Eight posts hold the floor and roof plates of a quadcopter apart.

- Distance between the plates' facing sides: 30 mm.
- An M3 screw enters each end through the plate. Screws reach 5.5 mm into the post at the bottom and 6 mm at the top, and are tightened to 0.6 N m.
- The craft's nose slides over two of the posts with 5.4 mm bores, and a plastic holder grips two others, so the outside must be round and smooth.
- In flight the posts share at most 35 N of downward load. Crashes add side knocks.
- They stand outdoors in view.
- Quantity: 1,200 a year.

The 5.4 mm bores allow a 5 mm post with 0.2 mm of play all round, and 5 mm is a stock bar size. Aluminium 6061-T6 bar needs only cutting to 30 mm, chamfering and tapping, and anodising protects it outdoors.

Screw tension loads the post more than flight does. At 0.6 N m an M3 screw pulls about 0.6 / (0.2 x 0.003) = 1,000 N. The end face inside its chamfer is π / 4 x (4.4² - 3.2²) = 7.2 mm², so it sees 140 MPa, against a yield near 275 MPa.

Both ends are tapped 8.5 mm deep, which leaves 2.5 mm beyond the longest screw, and countersunk so that screws start easily. The ends are alike, so a post cannot be fitted upside down. The 0.3 mm end chamfer leads it into the bores.

CAD program (CadQuery, mm):

```python
"""Standoff."""

import cadquery as cq

STANDOFF_L = 30
M3 = 3
STANDOFF_D = 5
STANDOFF_THREAD = 8.5
POST_EDGE = 0.3
d = STANDOFF_D
length = STANDOFF_L
thread = M3
depth = STANDOFF_THREAD

post = (
    cq.Workplane("XY")
    .circle(d / 2)
    .extrude(length)
    .edges("%CIRCLE")
    .chamfer(POST_EDGE)
    .faces(">Z")
    .workplane(origin=(0, 0, 0))
    .cskHole(thread, thread + 0.2, 90, depth)
    .faces("<Z")
    .workplane(origin=(0, 0, 0))
    .cskHole(thread, thread + 0.2, 90, depth)
)

result = post
```
